In a pool cleaner this pipe leads 4.5 m³/h of gritty water from a rubber valve to the hose. Heights are along its axis, from the underside of a ledge in the valve's chamber.

- The valve's outlet socket runs from -61 to -47. It is 27.6 mm across, with a 28.6 mm groove 2 to 3 mm from its lower end. The valve's bore is 25 mm.
- The ledge, in a chamber 47.8 mm wide, has a 33.8 mm hole and must stop the pipe from rising, against 17 N.
- An outer pipe surrounds it above. Its bore narrows from 33.8 mm to 31.4 mm at 130.5 and widens to 33.2 mm at its end, at 227.
- A split ring, 6 mm high, lies on that end and must keep the pipe from sinking. Its six pads leave a 27.8 mm hole for the pipe, and suction passes between them.
- Keep at least 140 mm² open between the two pipes, for suction.
- It goes in and out from below. 30,000 a year.

The pipe is 297.5 mm long and thin, so the cores decide its bore. Two of them meet half way, and the bore narrows from 24.8 mm at each end to 22.2 mm in the middle, about 0.5° of draft. The water passes there at 3.2 m/s. I mould it in PP, which stands chlorine.

The outside is 27.6 mm. At the outer pipe's narrowest place that leaves 176 mm², or 163 mm² after four thin fins that centre the pipe with 0.25 mm of play. Solid collars would have shut the suction off.

Four larger fins, 39 mm across, stop 0.6 mm under the ledge and take the 17 N.

A low bead near the bottom clicks into the valve's socket. At the top a rib, 29.4 mm across, stands 0.1 mm above the split ring and hangs the pipe on it. The rib is smaller than the 31.4 mm narrows, so the pipe still slides out downward.

The model, in FreeCAD:

```python
"""Inner pipe. Leads the water from the valve to the hose. Fins stop and centre it, and the rib at its top catches on the split ring.
Here z is 0 at the pipe's lower end, 61 mm below the underside of the chamber's ledge."""

import math

import FreeCAD as App
import Part
from FreeCAD import Vector

WALL, PLAY = 2.5, 0.25
ROOF_AT = 10
ROOF_TOP = ROOF_AT + WALL
NECK_AT = 225
NUT_SPIGOT = 24
NUT_AT = NECK_AT - NUT_SPIGOT
BALL_D = 3.5
RACE_DEPTH = 0.25
THRUST_UP = 5.5
END_PLAY, SWIVEL_PLAY = 0.1, 1
NOSE_L = 12
HOLDER_AT = ROOF_TOP + THRUST_UP + SWIVEL_PLAY - NOSE_L
SHOULDER_AT = NUT_AT - BALL_D + 2 * RACE_DEPTH
VALVE_L = 146
VALVE_LIP = 4.5
VALVE_AT = HOLDER_AT - VALVE_LIP
INNER_R, INNER_WALL, INNER_WAIST_R, INNER_BEAD, INNER_RIB = 13.8, 1.4, 11.1, 0.5, 0.9
INNER_AT = VALVE_AT + VALVE_L - 14
FINS, FIN_T, FIN_R, FIN_L, FIN_PLAY = 4, 2, 19.5, 16, 0.6  # they stop the inner pipe under the chamber's ledge, and centre it in the outer pipe
FIN_TOP = SHOULDER_AT - WALL - FIN_PLAY - INNER_AT
LOCATOR_H = 6
PIPE_WAIST_R = 15.7
PIPE_WAIST_AT = 326
FLANGE_AT = 384
SPIGOT_L = 36
HOSE_AT = FLANGE_AT + WALL
LOCATOR_AT = HOSE_AT + SPIGOT_L  # the split ring lies on the outer pipe's end
INNER_L = LOCATOR_AT + LOCATOR_H + 3.5 - INNER_AT

ORIGIN, AXIS_Z = Vector(0, 0, 0), Vector(0, 0, 1)


def revolved(*points):
    """A closed outline of straight lines, as (radius, z), revolved about the z axis. Its seam lies between the fins."""
    corners = [Vector(r, 0, z) for r, z in points]
    section = Part.Face(Part.makePolygon(corners + corners[:1]))
    return section.revolve(ORIGIN, AXIS_Z, 360).rotated(ORIGIN, AXIS_Z, 180 / FINS)


waist, catch = PIPE_WAIST_AT - INNER_AT, LOCATOR_AT + LOCATOR_H + END_PLAY - INNER_AT
bead, rib, bore, root, guide = INNER_R + INNER_BEAD, INNER_R + INNER_RIB, INNER_R - INNER_WALL, INNER_R - 0.5, PIPE_WAIST_R - PLAY

rings = revolved((root, FIN_TOP - FIN_L), (FIN_R, FIN_TOP - 4), (FIN_R, FIN_TOP), (root, FIN_TOP)).fuse(
    revolved((root, waist - FIN_L), (guide, waist - 4), (guide, waist + 4), (root, waist + FIN_L)))

# each fin is a little thinner towards its outer edge
depth = 2 * (FIN_R - INNER_R)
x_in, x_out = INNER_R + 2 - depth / 2, INNER_R + 2 + depth / 2
y_in = (FIN_T + 0.2) / 2
y_out = y_in - depth / math.tan(math.radians(89))
outline = Part.makePolygon([Vector(x_in, -y_in, 0), Vector(x_out, -y_out, 0), Vector(x_out, y_out, 0),
                            Vector(x_in, y_in, 0), Vector(x_in, -y_in, 0)])
blade = Part.Face(outline).extrude(Vector(0, 0, INNER_L))
fins = [rings.common(blade.rotated(ORIGIN, AXIS_Z, i * 360 / FINS)) for i in range(FINS)]

part = revolved((bore, 0), (INNER_R, 0), (bead, 2), (bead, 3), (INNER_R, 3.4), (INNER_R, catch), (rib, catch), (rib, catch + 0.6),
                (INNER_R - 0.3, INNER_L), (bore, INNER_L), (INNER_WAIST_R, INNER_L / 2))
for fin in fins:
    part = part.fuse(fin)

result = part.removeSplitter()
Part.show(result)
```
